This trailing arm carries the first road wheel of a tracked vehicle and swings from 35.5° to 3.5° below level on a fixed 15 mm pin, in two flanged bushes (17 mm outside, 8 mm deep, flange 23 × 1 mm). Across the vehicle, the pivot end has 26.5 mm between a bar and the side plate, less the two flanges and two 2 mm washers, while the face for the wheel lies 52.5 mm outboard of the arm's inboard face; the plate is cut away up to 12 mm above the pivot axis, from 43 to 87 mm behind it at the top of the cut, widening to 36 to 96 mm at the plate's lower edge, 2 mm below the axis. On that outer face, measured from the pivot, a damper's M5 screw with a 6 mm shoulder sits at 60 mm and the wheel axle's M10 stud, 19 mm long, at 80 mm; the wheel's middle is 47 mm further out and takes 600 N at worst, in mud and water, and 400 arms are needed a year.

The arm must be thin at the pivot and reach far out at the wheel, so it is a stepped block. At 400 a year I mill it from 6061-T6; a forging die would serve too few.

The gap less flanges and washers is 20.5 mm, so the pivot end is 20 mm thick with 0.5 mm of float. From 47 mm out the arm is 52.5 mm thick, which clears the plate's cut-out as it swings. A 5 mm fillet eases the step.

The wheel's middle is about 90 mm outboard of the bushes, so 600 N twists the arm with at most 54 N m. The thin part, 20 × 24 mm, sees about 26 MPa. The bushes, 12 mm apart at their middles, see 54 / 0.012 = 4.5 kN each, or 37 MPa, for a moment.

The eye is 26 mm across and backs the whole flange. The damper's hole has a 6 mm seat, 6 mm deep, so the screw's shoulder takes the bending and not its thread. The axle's thread is 22 mm deep and blind.

CAD program (CadQuery, mm):

```python
"""Front arm. Thin at the pivot; only its wheel's end reaches out under the track, where the wheel shields it."""

import math
import cadquery as cq

HULL_Y = 150
SIDE_T = 6
INSIDE_Y = HULL_Y - SIDE_T
ARM_L = 80
ARM_T = 20
ARM_R = 13
ARM_END_R = 11
ARM_EYE = 60
ARM_Y = HULL_Y + 3  # inboard face of the vehicle's other arms, 20 mm thick; this arm's outer face is flush with theirs
BUSH = (15, 17, 9, 23)
FRONT_ARM_Y, FRONT_ARM_STEP, FRONT_ARM_FILLET = INSIDE_Y - ARM_T - 3.5, 47, 5
FRONT_ARM_T = ARM_Y + ARM_T - FRONT_ARM_Y
SHOULDER_D = 6
SHOULDER_SEAT = 6


def tan(degrees):
    return math.tan(math.radians(degrees))


def polar(r, degrees):
    return r * math.cos(math.radians(degrees)), r * math.sin(math.radians(degrees))


COARSE = {3: 0.5, 4: 0.7, 5: 0.8, 6: 1, 8: 1.25, 10: 1.5}


def tap_drill(m):
    return round(m - COARSE[m] + 0.01, 1)


def tapped(m, start, thread_depth):
    """A blind hole down from start with the drill's point, and the thread in its mouth."""
    r = tap_drill(m) / 2
    depth = thread_depth + 3 * COARSE[m]
    return (
        cq.Workplane("XZ", origin=start)
        .polyline([
            (0, 0),
            (m / 2, 0),
            (m / 2, -thread_depth),
            (r, -thread_depth),
            (r, -depth),
            (0, -depth - r / tan(59)),
        ])
        .close()
        .revolve(360, (0, 0), (0, 1))
    )


def arm_outline():
    lean = math.degrees(math.acos((ARM_R - ARM_END_R) / ARM_L))
    (x0, y0), (x1, y1) = polar(ARM_R, lean), polar(ARM_END_R, lean)
    return (
        cq.Workplane("XY")
        .moveTo(x0, y0)
        .threePointArc((-ARM_R, 0), (x0, -y0))
        .lineTo(ARM_L + x1, -y1)
        .threePointArc((ARM_L + ARM_END_R, 0), (ARM_L + x1, y1))
        .close()
    )


EYE_TAP, STUD_TAP = 17, 22

step = (
    cq.Workplane("XZ")
    .moveTo(-2 * ARM_R, ARM_T)
    .lineTo(FRONT_ARM_STEP - FRONT_ARM_FILLET, ARM_T)
    .tangentArcPoint((FRONT_ARM_STEP, ARM_T + FRONT_ARM_FILLET), relative=False)
    .lineTo(FRONT_ARM_STEP, FRONT_ARM_T + 1)
    .lineTo(-2 * ARM_R, FRONT_ARM_T + 1)
    .close()
    .extrude(2 * ARM_R, both=True)
)

arm = (
    arm_outline()
    .extrude(FRONT_ARM_T)
    .cut(step)
    .cut(cq.Workplane("XY").circle(BUSH[1] / 2).extrude(ARM_T))
)
arm = (
    arm.edges("%CIRCLE")
    .filter(lambda e: abs(e.radius() - BUSH[1] / 2) < 0.01)
    .chamfer(0.4)
)
for m, x, depth in ((5, ARM_EYE, EYE_TAP), (10, ARM_L, STUD_TAP)):
    arm = arm.cut(tapped(m, (x, 0, FRONT_ARM_T), depth))
arm = arm.cut(
    cq.Workplane("XY", origin=(ARM_EYE, 0, FRONT_ARM_T))
    .circle(SHOULDER_D / 2)
    .extrude(-SHOULDER_SEAT)
)

result = arm
```
